Needed: 3,000 a year of the moving track in a ball-guided slide, one for each side of the table. Measure from the line of the ball centres and from the shoulder at the rail's front.

- Eight 8 mm balls, 63 mm between the end ones. The first runs between 14.25 and 54.25 mm behind the shoulder, and may creep 7.9 mm further forward.
- The fixed track's face lies 1.5 mm beyond the ball line. A 2.5 mm thick cage runs centred on that line.
- Table: seat 6.5 mm below the ball centres, side wall 12 mm from the ball line, 125 mm of length. Six M4 screws come up through the seat, 8 mm from the ball line, 20 mm apart, the first 12 mm behind the shoulder.
- On one side the wall stands 0.3 mm further out, and set screws in it push the rail toward the balls.
- An M3 screw holds a 1.5 mm plate on the rear end, 7.8 mm from the ball line at ball height.
- Up to 1,300 N from one ball, pressing outward and at the same time up or down.

At full travel the last ball stands 117.25 mm behind the shoulder, so a 124 mm rail keeps 6.75 mm behind it. At the front, a crept row still has its first ball centre about 6 mm inside.

The ball load asks for 100Cr6, milled soft, hardened through and ground on seat, back and track. The track is a gothic arch of 4.3 mm radius with 45° contact, and a relief at its bottom clears the grinding wheel. The rail's face stays 1.5 mm from the ball line, which leaves the cage a 3 mm gap.

The section is 10.5 × 12 mm. The M4 threads go right through, 6.5 mm from the track face. A 0.5 mm chamfer between seat and back clears the corner of the table's bed.

Both ends are tapped M3, so one part serves either side of the table. Those holes are drilled only 5 mm deep and stop about 4.5 mm short of the first M4 thread.

CAD program (FreeCAD, mm):

```python
"""Outer rail. Its seat is z = 0, its track face y = 0 and the middle of its length x = 0. The ball line is y = -1.5, z = 6.5; the shoulder is 62 mm from the middle. Both ends are tapped, so that it serves either side."""

from math import radians, sqrt, tan
import FreeCAD as App
import Part
from FreeCAD import Vector

EDGE = 0.5  # chamfer of long edges
TAP_DRILL = {3: 2.5, 4: 3.3, 5: 4.2, 6: 5, 8: 6.8}
ROW_Y = 20
GRID = 40
OUTER_SCREW_X = [(k - 2.5) * GRID / 2 for k in range(6)]
OUTER_L = 124
RAIL_H = 12
CENTRE_W = 21
OUTER_W = 10.5
RAIL_GAP = 3
BALL_D = 8
BALL_PRELOAD = 0.004  # by which the preload screws press the tracks onto the balls: 60 N a contact
TRACK_H = 6.5  # from a rail's seat to the balls' centres
BALL_Y = (CENTRE_W + RAIL_GAP) / 2
ARCH_R = 4.3
ARCH_OFF = (ARCH_R - (BALL_D - BALL_PRELOAD) / 2) / sqrt(2)  # a flank's centre from the ball's, each way, for contact at 45 degrees
RELIEF_W, RELIEF_DEEP = 1.5, 2.9
OUTER_Y = BALL_Y + RAIL_GAP / 2  # an outer rail's track face
END_SCREW_OFF = 7.8
OUTER_END_THREAD, OUTER_END_DRILLED = 4.25, 5  # an outer rail's end holes stop short of its first M4 thread


def hole(point, normal, d, depth):
    """A hole into the face at a point, against the face's outward normal."""
    return Part.makeCylinder(d / 2, depth, point, -normal)


def drilled(point, normal, d, depth):
    """A blind hole that ends in the point of a 140 degree drill."""
    tip = Part.makeCone(d / 2, 0, d / 2 / tan(radians(70)), point - normal * depth, -normal)
    return hole(point, normal, d, depth).fuse(tip)


def track(x, face_y, inward):
    """A gothic arch ball track with its grinding relief, across a rail."""
    y = face_y - inward * (RAIL_GAP / 2 + ARCH_OFF)
    half = sqrt(ARCH_R**2 - ARCH_OFF**2)
    left, right = Vector(x, y - half, TRACK_H), Vector(x, y + half, TRACK_H)
    rise = ARCH_R - ARCH_OFF
    arch = Part.Wire([
        Part.Arc(left, Vector(x, y, TRACK_H + rise), right).toShape(),
        Part.Arc(right, Vector(x, y, TRACK_H - rise), left).toShape(),
    ])

    r = RELIEF_W / 2
    straight = RELIEF_DEEP - r
    a = Vector(x, face_y - straight, TRACK_H - r)
    b = Vector(x, face_y + straight, TRACK_H - r)
    c = Vector(x, face_y + straight, TRACK_H + r)
    d = Vector(x, face_y - straight, TRACK_H + r)
    relief = Part.Wire([
        Part.LineSegment(a, b).toShape(),
        Part.Arc(b, Vector(x, face_y + RELIEF_DEEP, TRACK_H), c).toShape(),
        Part.LineSegment(c, d).toShape(),
        Part.Arc(d, Vector(x, face_y - RELIEF_DEEP, TRACK_H), a).toShape(),
    ])
    return Part.Face(arch), Part.Face(relief)


rail = Part.makeBox(OUTER_L, OUTER_W, RAIL_H, Vector(-OUTER_L / 2, 0, 0))
rail = rail.makeChamfer(EDGE, [
    e for e in rail.Edges
    if abs(e.CenterOfMass.y - OUTER_W) < 1e-6 and abs(e.CenterOfMass.z) < 1e-6
])
for profile in track(-OUTER_L / 2, 0, 1):
    rail = rail.cut(profile.extrude(Vector(OUTER_L, 0, 0)))
for x in OUTER_SCREW_X:
    rail = rail.cut(hole(Vector(x, ROW_Y - OUTER_Y, RAIL_H), Vector(0, 0, 1), 4, RAIL_H))
for way in (-1, 1):
    point = Vector(way * OUTER_L / 2, END_SCREW_OFF - RAIL_GAP / 2, TRACK_H)
    normal = Vector(way, 0, 0)
    rail = rail.cut(drilled(point, normal, TAP_DRILL[3], OUTER_END_DRILLED))
    rail = rail.cut(hole(point, normal, 3, OUTER_END_THREAD))

result = rail.removeSplitter()
Part.show(result)
```
